An air cylinder opens and shuts a gripper's jaw by turning the jaw's shaft. Design the piece between them.

The datum is the shaft: 25 mm in diameter, with an 8 × 7 mm key that stands 3 mm proud and is 20 mm long. The cylinder's 12 mm pin sits 95 mm from the shaft's axis, 10° round from the key. It runs in a plain bush, 14 mm outside and 20 mm long. The cylinder's fork is 20.8 mm wide inside. On the shaft, a tube of 28 mm outside diameter butts against each side of your part, and the tubes' ends are 20 mm apart.

The cylinder pushes with 1.9 kN and pulls with 1.7 kN, several hundred times an hour. There must be no play on the key. Dusty surroundings; 800 a year.

The key settles the material. 1.9 kN at 95 mm is about 180 N m, so the key presses with 180/0.0125 = 14.4 kN on 3 × 20 mm of keyway: 240 MPa. Mild steel would yield and aluminium would have little left, so it is 42CrMo4.

The tubes and the fork both ask for 20 mm of thickness, which leaves 0.4 mm on each side in the fork. That makes it a flat piece: laser-cut from 22 mm plate, milled on both faces to 20 mm, then drilled, reamed and tapped in a jig and broached. Plate rolled to 20 mm can be 1 mm over, too thick for the fork. The laser also leaves a hard edge, so it cuts only the outline: both bores are drilled from the solid, and the set screw's hole is started with a carbide drill.

The hub has a radius of 27 mm, leaving 11 mm of steel behind the keyway. The eye's radius is 13 mm, 6 mm round the 14 mm bush hole. Straight tangents join the two, so the lever is deepest near the hub, where it bends most.

The keyway is broached to 8 P9, which is 0.015 to 0.051 mm under 8 mm. A standard key may itself be 0.036 mm under, so each is picked to go in tight and has no play at its sides. An M6 set screw opposite it draws the hub tight on the shaft. Both bores are chamfered for fitting, and the lever is tumbled and blackened.

The model, in CadQuery:

```python
"""Jaw lever."""

import math
import cadquery as cq

LEAD_IN = 0.6  # chamfer of bores, spigots and shaft ends


def polar(r, angle, centre=(0, 0)):
    return centre[0] + r * math.cos(math.radians(angle)), centre[1] + r * math.sin(math.radians(angle))


def lead_in(d):
    return d + 2 * LEAD_IN


JAW_ANGLE = 10
JAW_BEARING = (25, 47, 12)
JAW_Z = -182
JAW_KEY = (8, 7, 22)
CYLINDER_Z = -87
LEVER, LEVER_T, LEVER_HUB, LEVER_EYE = CYLINDER_Z - JAW_Z, 20, 27, 13
LEVER_PIN = polar(LEVER, JAW_ANGLE)
LEVER_BUSH = (12, 14)  # ISO 3547 in an H7 hole; the clevis pin runs dry in its lining
SET_SCREW = 6


def key_depth(key):
    return {6: 3.5, 7: 4, 8: 5}[key[1]]


def keyway_reach(shaft, key):
    return shaft / 2 + key[1] - key_depth(key) + 0.3


def hub_keyway(shaft, key, z0, z1):
    return (
        cq.Workplane("XY", origin=(0, 0, z0))
        .box(keyway_reach(shaft, key), key[0], z1 - z0, centered=(False, True, False))
    )


def lever_outline():
    spread = math.degrees(math.acos((LEVER_HUB - LEVER_EYE) / LEVER))
    right, left = JAW_ANGLE - spread, JAW_ANGLE + spread
    return (
        cq.Workplane("XY")
        .moveTo(*polar(LEVER_HUB, right))
        .lineTo(*polar(LEVER_EYE, right, LEVER_PIN))
        .threePointArc(polar(LEVER_EYE, JAW_ANGLE, LEVER_PIN), polar(LEVER_EYE, left, LEVER_PIN))
        .lineTo(*polar(LEVER_HUB, left))
        .threePointArc(polar(LEVER_HUB, JAW_ANGLE + 180), polar(LEVER_HUB, right))
        .close()
    )


set_screw = (
    cq.Workplane("YZ", origin=(-LEVER_HUB, 0, LEVER_T / 2))
    .circle(SET_SCREW / 2)
    .extrude(LEVER_HUB - JAW_BEARING[0] / 2 + 1)
)

result = (
    lever_outline()
    .extrude(LEVER_T)
    .faces(">Z").workplane(origin=(0, 0, LEVER_T))
    .cskHole(JAW_BEARING[0], lead_in(JAW_BEARING[0]), 90)
    .faces(">Z").workplane(origin=(*LEVER_PIN, LEVER_T))
    .cskHole(LEVER_BUSH[1], lead_in(LEVER_BUSH[1]), 90)
    .cut(set_screw)
    .cut(hub_keyway(JAW_BEARING[0], JAW_KEY, 0, LEVER_T))
)
```
